On a fire robot's feed pipe, a wafer valve must be joined to a cast hose inlet that has a different bolt circle. Datum: the face toward the valve, on the pipe's axis; z toward the inlet.

- Valve: 127 mm across, bore 65, with an O-ring in its own groove between 90 and 98 mm diameter. Four M16 studs on a 145 mm circle, at 45°, clamp it and end in this part.
- Inlet: flange 132 mm across, with a socket 80 mm wide and 9 mm deep for a 75 x 3 O-ring; four M6 threads on 118 mm, at 0, 90, 180 and 270°.
- A bracket on the valve's side has two M8 threads at x ±24, y -78 (down). It carries the 8 kg valve.
- The deck is 103 mm below the axis.
- Water at up to 9.5 bar; wet outdoors.
- 100 a year.

The two bolt circles are 13.5 mm apart in radius, so one disc can hold both. It is 185 mm across and 22 mm thick, turned from thick 6061 tube, which saves boring out the 65 mm waterway.

The M6 screws have to go in from the valve's side, and the valve's rim then covers them. So their heads sit in counterbores 6.2 mm deep, just under the face. These begin 53.7 mm from the axis, outside the valve's O-ring at 49, so the seal still has an unbroken face.

At 9.5 bar the water inside the 98 mm seal pushes with 7.2 kN, or 1.8 kN a stud. The M16 studs reach 21 mm into the disc, 1.3 diameters in aluminium. On the inlet's side a nose of 79.85 mm, 8 mm long, centres the joint. Its groove is 75.2 mm at the root, which squeezes the 3 mm O-ring by a fifth. Two 9 mm holes near the lower rim take the bracket's screws. The sealing faces are masked when it is coated.

The model, in build123d:

```python
"""Inlet flange."""

from math import cos, dist, radians, sin
from build123d import *

CLEAR = {3: 3.4, 4: 4.5, 5: 5.5, 6: 6.6, 8: 9, 10: 11, 12: 13, 16: 18}  # clearance holes
WATERWAY = 65
NOSE_L = 8
NOSE_D = 79.85
GROOVE_D = 75.2
GROOVE_W = 4
FLANGE_PCD = 118
DN65_D = 185
DN65_PCD = 145
INLET_FLANGE_T, HEAD_SINK = 22, (10.5, 6.2)
SADDLE_SCREW = (24, -78)


def polar(r, angle):
    return r * cos(radians(angle)), r * sin(radians(angle))


def half_section(*corners):
    """What is revolved about Z: corners (r, z), or (r, z, chamfer)."""
    points = []
    for before, (r, z, *edge), after in zip(corners[-1:] + corners[:-1], corners, corners[1:] + corners[:1]):
        if not edge:
            points.append((r, z))
        for other in (before, after) if edge else ():
            f = edge[0] / dist((r, z), other[:2])
            points.append((r + f * (other[0] - r), z + f * (other[1] - z)))
    return Plane.XZ * Face(Wire.make_polygon(points))


def groove(z, outside=NOSE_D, root=GROOVE_D):
    """Corners of an O-ring's groove that begins at z."""
    return (outside / 2, z), (root / 2, z), (root / 2, z + GROOVE_W), (outside / 2, z + GROOVE_W)


CROSS, SQUARE = (0, 90, 180, 270), (45, 135, 225, 315)

t = INLET_FLANGE_T
with BuildPart() as flange:
    revolve(half_section((WATERWAY / 2, 0, 0.5), (DN65_D / 2, 0, 1.5), (DN65_D / 2, t, 1.5), (NOSE_D / 2, t), *groove(t + 2), (NOSE_D / 2, t + NOSE_L, 0.5), (WATERWAY / 2, t + NOSE_L, 0.5)))
    with Locations([polar(DN65_PCD / 2, a) for a in SQUARE]):
        Hole(8)
    with Locations([(s * SADDLE_SCREW[0], SADDLE_SCREW[1]) for s in (-1, 1)]):
        Hole(CLEAR[8] / 2)
    with Locations([Pos(polar(FLANGE_PCD / 2, a)) * Rot(180, 0, 0) for a in CROSS]):
        CounterBoreHole(CLEAR[6] / 2, HEAD_SINK[0] / 2, HEAD_SINK[1])

result = flange.part
```
